Along the top of a toy pistol runs an amber rail with a rear sight, in one piece. Coordinates: x rearward and y up from the pistol's datum; the seam between its two shells is the middle plane.

Over the front, the shells' top wall is at y = 30.5 to 32.5, with a slot 2.6 mm wide along the seam from x = -96 to -41. Behind that, from x = -41.8 to -20.5, it leaves an opening 13.4 mm wide, and the wall beside it is at y = 29.7 to 31.7. Each shell has a round scoop of 6.4 mm on a cross axis at (-32.3, 32.8). Ahead of x = -49, other parts fill the inside up to y = 28.8. The shells' front edge stands at x = -100.3 up to y = 29, and slopes back from there to x = -98.2 at y = 32.5. The muzzle is at x = -103.4.

The shells close on the rail from both sides. Children will carry the pistol by it. 200,000 a year; the tool may have one moving side.

Closing shells can trap the rail, so it needs no glue or screws. A neck 2.4 mm wide passes the slot and ends in a foot 8 mm wide and 1.2 mm thick under the top wall. The sight is wider and pulls harder when someone lifts the pistol by it, so it has two pairs of feet of its own. They reach 9.5 mm to each side and are 1.6 mm thick.

It is moulded in amber SAN and parted down its middle, so every flank must taper from the seam outward. A notch cut straight across the sight would have no draft and scrape on the tool, so its flanks and floor have 1 degree, which cuts them 0.1 mm deeper at the sight's sides than at the seam. The sight would be a block 13.2 mm wide, which would sink and cool slowly. A slide hollows it from below and leaves walls of about 1.9 mm and a roof of 1.7 mm, or 0.9 to 1 mm under the sight's notch. The hollow's corners have a radius of 1 mm.

Round knobs of 6.2 mm fill the scoops. Five teeth, 6.7 mm apart, and a raised nose shape the front.

CAD program (FreeCAD, mm):

```python
"""Top rail."""

import math
import FreeCAD as App
import Part
from FreeCAD import Vector

DRAFT = math.tan(math.radians(1))
PLAY = 0.2
WALL = 2
COWL_TOP = 32.5
PLATE_RIDGE = (1.5, 23)
PLATE_SECTION = [(31.9, 0), (31.7, 10.7), (31, 12.6), (20.8, 20.9), PLATE_RIDGE, (-1.6, 20.2), (-2, 0)]
RAIL_W, RAIL_TOP, RAIL_TEETH, RAIL_TOOTH_X, RAIL_PITCH = 3.8, 34.1, 5, -74, 6.7
RAIL_NECK, RAIL_FOOT = (-96, -41, 1.2), (-95, -49, 4)  # from, to, half width
SIGHT_FOOT_TOP = PLATE_SECTION[1][0] - WALL - 0.1
SIGHT_FEET, SIGHT_FOOT_W, SIGHT_FOOT_T = [(-41.6, -37.3), (-27.3, -21)], 9.5, 1.6  # under the shells' top walls, on both sides of the knobs
RAIL_NOSE = [(-102.2, 28.8), (-100.5, 28.8), (-98.2, COWL_TOP + 0.1), (-80, COWL_TOP + 0.1), (-80, RAIL_TOP + 0.1),
             (-84, 36.4), (-90, 36.4), (-91, 37.1), (-97, 37.1), (-102.2, 32.4)]
SIGHT = [(-41.8, 29.8), (-20.5, 29.8), (-20.5, 32), (-27, 37.4), (-39.6, 37.4), (-41.8, 35.2)]
SIGHT_W, KNOB_AT, KNOB_D, KNOB_W = 6.6, (-32.3, 32.8), 6.2, 11.4
SIGHT_COVE = 1  # radius of the corners in its hollow


def outline(corners, inset=0, z=0):
    """A closed wire through corners (x, y) or (x, y, radius), moved in by inset."""
    points, count = [Vector(c[0], c[1], z) for c in corners], len(corners)
    ways = [(points[(k + 1) % count] - points[k]).normalize() for k in range(count)]
    hand = math.copysign(1, sum(points[k - 1].cross(points[k]).z for k in range(count)))
    stops = []
    for k, corner in enumerate(corners):
        before, after = ways[k - 1], ways[k]
        sine = before.cross(after).z
        point = points[k] + (after - before) * (inset * hand / sine)
        if len(corner) == 2:
            stops.append([point])
            continue
        radius = max(corner[2] - math.copysign(1, sine) * hand * inset, 0.1)
        half = math.acos(before.dot(after)) / 2
        reach, bulge = radius * math.tan(half), radius / math.cos(half) - radius
        stops.append([point - before * reach, point + (after - before).normalize() * bulge, point + after * reach])
    edges = []
    for k, stop in enumerate(stops):
        if len(stop) == 3:
            edges.append(Part.Arc(*stop).toShape())
        edges.append(Part.makeLine(stop[-1], stops[(k + 1) % count][0]))
    return Part.Wire(edges)


def slab(corners, *levels):
    """A solid through one outline at several levels (z, inset): draft and chamfers."""
    return Part.makeLoft([outline(corners, inset, z) for z, inset in levels], True, True)


def prism(corners, z0, z1):
    return Part.Face(outline(corners, 0, z0)).extrude(Vector(0, 0, z1 - z0))


def drafted(corners, z0, z1, inset=0, draft=DRAFT):
    """The outline stands at z0 and narrows toward z1; a negative draft widens it."""
    return slab(corners, (z0, inset), (z1, inset + abs(z1 - z0) * draft))


def both_sides(corners, half, bevel=0, inset=0):
    """A solid that is drafted both ways from z = 0, with bevelled edges."""
    side = [(half - bevel, inset + (half - bevel) * DRAFT), (half, inset + bevel)] if bevel else [(half, inset + half * DRAFT)]
    return slab(corners, *[(-z, i) for z, i in reversed(side)], (0, inset), *side)


def oblong(x0, x1, y0, y1, radius=None):
    return [(x, y, radius) if radius else (x, y) for x, y in ((x0, y0), (x1, y0), (x1, y1), (x0, y1))]


def slot(at, length, width):
    return oblong(at[0] - length / 2, at[0] + length / 2, at[1] - width / 2, at[1] + width / 2, 0.45 * width)


def peg(at, diameter, z0, z1, draft):
    """A round pin of that diameter at z0, which narrows toward z1; a negative draft widens it."""
    height = abs(z1 - z0)
    return Part.makeCone(diameter / 2, diameter / 2 - height * draft, height, Vector(at[0], at[1], z0), Vector(0, 0, math.copysign(1, z1 - z0)))


def sight_room(start):
    """The hollow under the rear sight."""
    top = SIGHT[3][1] - 1.7
    pocket = drafted(oblong(-39.8, -22.4, 1.9 - SIGHT_W, SIGHT_W - 1.9), 0, top - start, 0, -DRAFT)
    pocket.Placement = App.Placement(Vector(0, top, 0), App.Rotation(Vector(1, 0, 0), 90))
    pocket = pocket.cut(prism([(-27.6, top + 0.1), (-18, top - 8.8), (-18, top + 0.1)], -SIGHT_W, SIGHT_W)).Solids[0]
    return pocket.makeFillet(SIGHT_COVE, [e for e in pocket.Edges if e.CenterOfMass.y > start + 0.1])


under = COWL_TOP + 0.1
part = both_sides(oblong(-82, SIGHT[0][0] + 1.4, under, RAIL_TOP), RAIL_W, 0.3)
flank = [(2.3, under + 0.1), (2.1, RAIL_TOP + 0.4), (1.3, RAIL_TOP + 1.4)]
tooth = both_sides(flank + [(-x, y) for x, y in reversed(flank)], RAIL_W + 0.6, 0.7)
part = part.fuse([tooth.translated(Vector(RAIL_TOOTH_X + k * RAIL_PITCH, 0, 0)) for k in range(RAIL_TEETH)])
part = part.fuse(both_sides(RAIL_NOSE, RAIL_W + 0.6, 0.6))
part = part.cut([drafted(slot((-91.5, 34.5), 13, 1.6), way * 1.2, way * (RAIL_W + 1), 0, -DRAFT) for way in (-1, 1)])
part = part.fuse(both_sides(SIGHT, SIGHT_W, 1.4))
# The sight's notch widens from the seam outward
notch = [(-34.2, 38.4), (-33.6, 36.7), (-32.4, 36.7), (-31.8, 38.4)]
part = part.cut(slab(notch, (-SIGHT_W, -SIGHT_W * DRAFT), (0, 0), (SIGHT_W, -SIGHT_W * DRAFT)))
part = part.fuse([peg(KNOB_AT, KNOB_D, way * (SIGHT_W - 1.6), way * KNOB_W, DRAFT) for way in (-1, 1)])
part = part.cut([peg(KNOB_AT, KNOB_D - 2.6, way * (SIGHT_W + 0.6), way * (KNOB_W + 1), -2 * DRAFT) for way in (-1, 1)])
# Neck and feet, which the shells' top walls trap
foot = COWL_TOP - WALL - 0.15
part = part.fuse(both_sides(oblong(*RAIL_NECK[:2], foot - 0.5, under + 0.5), RAIL_NECK[2]))
part = part.fuse(both_sides(oblong(*RAIL_FOOT[:2], foot - 1.2, foot), RAIL_FOOT[2]))
part = part.fuse([both_sides(oblong(*span, SIGHT_FOOT_TOP - SIGHT_FOOT_T, SIGHT_FOOT_TOP), SIGHT_FOOT_W) for span in SIGHT_FEET])
part = part.fuse([both_sides(oblong(*span, SIGHT_FOOT_TOP - 0.5, SIGHT[0][1] + 1.6), SIGHT_W - PLAY, 0, 0.1) for span in SIGHT_FEET])
part = part.cut(sight_room(SIGHT_FOOT_TOP - SIGHT_FOOT_T - 1))

result = part.removeSplitter()
Part.show(result)
```
